This left half of a combat robot's throwing arm joins a mirrored half at the centre plane. Coordinates are millimetres from the pivot: along the beam, then toward its back. It turns on a 19 mm tube, whose 3 × 24 mm cross pin at the centre plane must locate it sideways. A 6 mm locking pin (up to 25 N m) crosses the pivot 7.5 from the centre plane, 75° from the beam. At (70, 28) starts a 19 × 6 mm bearing, axis square to the beam, for a 3.5 mm cord from below and its 7 mm knot. A spring pushes at (29, 32), via a bolt into a shared M4 nut, 20 mm long. Wound down, it must clear a 40 mm drum at (85.5, 1). The tip, at (156, −17), lifts with 40 N. A miss strikes a buffer 35 behind the pivot with 1,600 N; the beam then stands upright, and the buffer's squeezed face lies level, 2.5 below the pivot. Three a year.

The arm is split at the centre plane so that the bearing, the long nut and the cross pin's groove can be closed in between the halves. Each half is 15 mm thick and prints in ABS on its outer face, with the layers running along the arm.

- **Neck:** about 16 mm deep beside the hub. If the pivot takes this half's share of the blow, 800 N × 18 mm on 624 mm³ is 23 MPa. If the neck alone took the locking pin's 25 N m, it would see 40 MPa; this is to be tested.
- **Beam:** its underside is 22 mm above the pivot line, 1 mm clear of the drum. It deepens from 20 to 26 mm at the heel that strikes the buffer.
- **Prong:** 10 × 14.5 mm, bent down 40°. 40 N × 58 mm gives under 7 MPa.

The bore is 19.4 mm, and the groove leaves the cross pin 0.2 mm of play to each side. Three M4 bolts join the halves.

The part in build123d (millimetres):

```python
"""Left arm half."""

from math import cos, radians, sin, sqrt
from build123d import *

LEAD_IN = 0.5
FIT = 0.2  # round a bought part in a printed pocket
BOTTOM = 3.5
AXLE_Z = 26
BEARING_D = 19
BEARING_WIDTH = 6
CROSS_PIN_D, CROSS_PIN_LENGTH = 3, 24  # through the tube's middle: it keeps the arm in line with the drum
ARM_HALF, PRONG_WIDTH = 15, 10
ARM_HUB_R, ARM_BORE = 16, 19.4
BEAM_UNDER, BEAM_BACK, NECK_FRONT, THROAT_R = 22, 42, 12, 7
HEEL_BACK, HEEL_RUN, HEEL_R = 48, 60, 3  # the beam deepens toward the heel, which strikes the buffer
KNEE, PRONG_ANGLE, PRONG_DEPTH, PRONG_LENGTH = 98.5, 40, 14.5, 69.5
FORK_FROM, FORK_ROOT, FORK_RISE = 62, 101, 6
BOLT_LINE = (BEAM_UNDER + BEAM_BACK) / 2
ARM_BOLTS = ((84, BOLT_LINE), (55, BOLT_LINE), (18, BOLT_LINE))
LEG_BOLT = (29, BOLT_LINE)
LEG_NUT_LENGTH, LOCK_NUT_POCKET = 20, 6.5  # one long nut takes both leg bolts
M4_CLEAR = 4.5
CORD_HOLE_AT, CORD_HOLE_D, CORD_FLARE, CORD_FLARE_DEPTH = 70, 6, 1.8, 3.5
SWIVEL_SEAT, KNOT_ROOM_D = 28, 14
LOCK_D = 6
LOCK_LENGTH = 65
LOCK_ANGLE = 75
LOCK_DEPTH = 14.5
BUFFER_T = 20
BUFFER_SQUEEZE = 8
STOP_BAR_T = 8
STOP_BAR_TOP = BOTTOM + STOP_BAR_T
HEEL = STOP_BAR_TOP + BUFFER_T - BUFFER_SQUEEZE - AXLE_Z  # the heel's face lies level on the squeezed buffer


def polar(radius, angle):
    return radius * cos(radians(angle)), radius * sin(radians(angle))


def turned(profile):
    """A round body about z from its outline of (radius, z)."""
    with BuildPart() as body:
        with BuildSketch(Plane.XZ):
            Polygon(*profile, align=None)
        revolve(axis=Axis.Z)
    return body.part


def teardrop(diameter, roof=0.5):
    """A lying hole that prints without support: 45 degree shoulders up to a short bridge."""
    r = diameter / 2
    corner, half_bridge = r / sqrt(2), r * sqrt(2) - r - roof
    with BuildSketch() as hole:
        Circle(r)
        Polygon((corner, corner), (half_bridge, r + roof), (-half_bridge, r + roof), (-corner, corner), align=None)
    return hole.sketch


PRONG_WAY = Vector(*polar(1, -PRONG_ANGLE))
PRONG_ACROSS = Vector(*polar(1, 90 - PRONG_ANGLE))
TIP = Vector(KNEE, BEAM_UNDER) + PRONG_WAY * PRONG_LENGTH + PRONG_ACROSS * PRONG_DEPTH / 2
OUTER_KNEE = KNEE + (PRONG_DEPTH - (BEAM_BACK - BEAM_UNDER) * cos(radians(PRONG_ANGLE))) / sin(radians(PRONG_ANGLE))


def arm_outline(prong):
    """Hub, neck, heel and beam; then the prong of the outer layer, or the fork's root of the inner one."""
    if prong:
        end = [(KNEE, BEAM_UNDER), tuple(TIP - PRONG_ACROSS * PRONG_DEPTH / 2)[:2], tuple(TIP + PRONG_ACROSS * PRONG_DEPTH / 2)[:2], (OUTER_KNEE, BEAM_BACK)]
    else:
        end = [(FORK_FROM, BEAM_UNDER), (FORK_ROOT, BEAM_UNDER + FORK_RISE), (FORK_ROOT, BEAM_BACK)]
    with BuildSketch() as outline:
        Polygon((HEEL, 0), (NECK_FRONT, 0), (NECK_FRONT, BEAM_UNDER), *end, (HEEL_RUN, BEAM_BACK), (HEEL, HEEL_BACK), align=None)
        fillet(outline.vertices().sort_by_distance((HEEL, HEEL_BACK))[0], HEEL_R)
        Circle(ARM_HUB_R)
        fillet(outline.vertices().sort_by_distance((HEEL, ARM_HUB_R))[0], THROAT_R)
        fillet(outline.vertices().sort_by_distance((NECK_FRONT, BEAM_UNDER))[0], THROAT_R)
        fillet(outline.vertices().sort_by_distance((NECK_FRONT, sqrt(ARM_HUB_R ** 2 - NECK_FRONT ** 2)))[0], THROAT_R)
        if prong:
            fillet([outline.vertices().sort_by_distance(knee)[0] for knee in (end[0], end[-1])], THROAT_R)
            with Locations(TIP):
                Circle(PRONG_DEPTH / 2)
        else:
            fillet(outline.vertices().group_by(Axis.X)[-1], FORK_RISE)
    return outline.sketch


def lock_nut_pocket():
    with BuildSketch() as pocket:
        RegularPolygon((7 + FIT) / 2, 6, major_radius=False)  # M4
    return pocket.sketch


def arm_half():
    """The left half, from the seam at z = 0 outward."""
    r, seat = CORD_HOLE_D / 2, SWIVEL_SEAT
    groove_r, groove = CROSS_PIN_LENGTH / 2 + 2 * FIT, CROSS_PIN_D / 2 + FIT
    with BuildPart() as half:
        extrude(arm_outline(prong=False), ARM_HALF - PRONG_WIDTH, dir=(0, 0, 1))
        extrude(Pos(0, 0, ARM_HALF - PRONG_WIDTH) * arm_outline(prong=True), PRONG_WIDTH, dir=(0, 0, 1))
        # The bore, with the groove at the seam in which the tube's cross pin runs, and the lock pin's hole
        add(turned([(0, 0), (groove_r, 0), (groove_r, groove), (ARM_BORE / 2 + LEAD_IN, groove), (ARM_BORE / 2, groove + LEAD_IN), (ARM_BORE / 2, ARM_HALF - LEAD_IN), (ARM_BORE / 2 + LEAD_IN, ARM_HALF),
                    (0, ARM_HALF)]), mode=Mode.SUBTRACT)
        with BuildSketch(Plane((*polar(-LOCK_DEPTH, LOCK_ANGLE), ARM_HALF / 2), x_dir=polar(1, LOCK_ANGLE - 90), z_dir=polar(1, LOCK_ANGLE))):
            add(teardrop(LOCK_D + 2 * FIT))
        extrude(amount=LOCK_LENGTH, mode=Mode.SUBTRACT)
        # Flared cord hole; behind it the swivel bearing's seat and room for the knot
        with Locations(Pos(CORD_HOLE_AT, 0, 0) * Rot(-90, 0, 0)):
            add(turned([(0, BEAM_UNDER), (r + CORD_FLARE, BEAM_UNDER), (r, BEAM_UNDER + CORD_FLARE_DEPTH), (r, seat - 1), (KNOT_ROOM_D / 2, seat - 1), (KNOT_ROOM_D / 2, seat), (BEARING_D / 2, seat),
                        (BEARING_D / 2, seat + BEARING_WIDTH + FIT), (KNOT_ROOM_D / 2, seat + BEARING_WIDTH + FIT), (KNOT_ROOM_D / 2, BEAM_BACK), (0, BEAM_BACK)]), mode=Mode.SUBTRACT)
        with Locations(*ARM_BOLTS, LEG_BOLT):
            Hole(M4_CLEAR / 2)
        extrude(Pos(*LEG_BOLT) * lock_nut_pocket(), (LEG_NUT_LENGTH + FIT) / 2, mode=Mode.SUBTRACT)
    return half.part


with BuildPart() as half:
    add(arm_half())
    with BuildSketch(Plane.XY.offset(ARM_HALF)):  # lock nut pockets
        with Locations(*ARM_BOLTS):
            add(lock_nut_pocket())
    extrude(amount=-LOCK_NUT_POCKET, mode=Mode.SUBTRACT)

result = half.part
```
